- Joins a foot pump to the base of a water tank and passes the foot's load to the ground.
- Datum: floor level, on the stand's centre line at the tank's rear face; x is negative toward the user.
- Pump: base 92 mm across, centred at x −178. Four 4.8 mm countersunk blind rivets at x −206 and −150, y ±49.
- Tank: M5 countersunk screws from below at x −140, y ±105. The recess under the tank is 3 mm high and ends at x −78. The tank's front is at x −202.
- Load: an adult on the pedal, 700 N. On soft ground the plate may hang from its screws.
- The front must offer holes for ground pegs.
- Wet ground. 2,000 a year.

On firm ground the plate only passes the load straight down. Soft ground is the hard case: 700 N acts 38 mm in front of the screw line and bends the plate by 26.6 Nm. Across 248 mm of 3 mm sheet, less the two countersinks, that averages about 78 MPa, with peaks near the two screws that are to be tested. Aluminium 5052-H32 yields at about 190 MPa and stands wet ground without plating.

The plate fills the height of the 3 mm recess, so the tank still sits flat. All six fixing holes are countersunk from below, and the screw and rivet heads lie within the plate. The rivet heads are 120° cones about 9.5 mm across, and in 90° sinks of 8.8 mm they would bear only on the rim and stand about 0.2 mm proud. The four rivet sinks are therefore 120° and 10.2 mm across, which takes 1.5 mm of the plate's thickness.

It reaches 36 mm in front of the tank, where two 5 mm holes take pegs. The front corners are cut back at an angle, to a nose 158 mm wide. Laser cutting suits a flat outline at this volume, and tumbling removes the burrs.

The model, in CadQuery:

```python
"""Pump plate."""

import cadquery as cq

RIVET_HOLE = 4.9
SCREW_HOLE = 5.5
PUMP_X = -178
PUMP_FEET = [(x, y) for x in (-28, 28) for y in (-49, 49)]
PLATE_T, PLATE_X, PLATE_HALF, PLATE_NOSE = 3, (-238, -212, -82), 124, 79
PEG_HOLES, PEG_D = [(-228, y) for y in (-74, 74)], 5
PLATE_SCREWS = [(-140, y) for y in (-105, 105)]

nose, shoulder, back = PLATE_X
plate = (
    cq.Workplane("XY")
    .polyline([
        (back, PLATE_HALF),
        (shoulder, PLATE_HALF),
        (nose, PLATE_NOSE),
        (nose, -PLATE_NOSE),
        (shoulder, -PLATE_HALF),
        (back, -PLATE_HALF),
    ])
    .close()
    .extrude(PLATE_T)
    .edges("|Z")
    .fillet(3)
)

plate = (
    plate.faces(">Z")
    .workplane(origin=(0, 0, 0))
    .pushPoints(PEG_HOLES)
    .hole(PEG_D)
)

# Rivets (120 degree heads) and screws (90 degree) are countersunk from below
plate = (
    plate.faces("<Z")
    .workplane(origin=(0, 0, 0))
    .pushPoints([(PUMP_X + x, y) for x, y in PUMP_FEET])
    .cskHole(RIVET_HOLE, 10.2, 120)
    .faces("<Z")
    .workplane(origin=(0, 0, 0))
    .pushPoints(PLATE_SCREWS)
    .cskHole(SCREW_HOLE, 10.4, 90)
)

result = plate
```
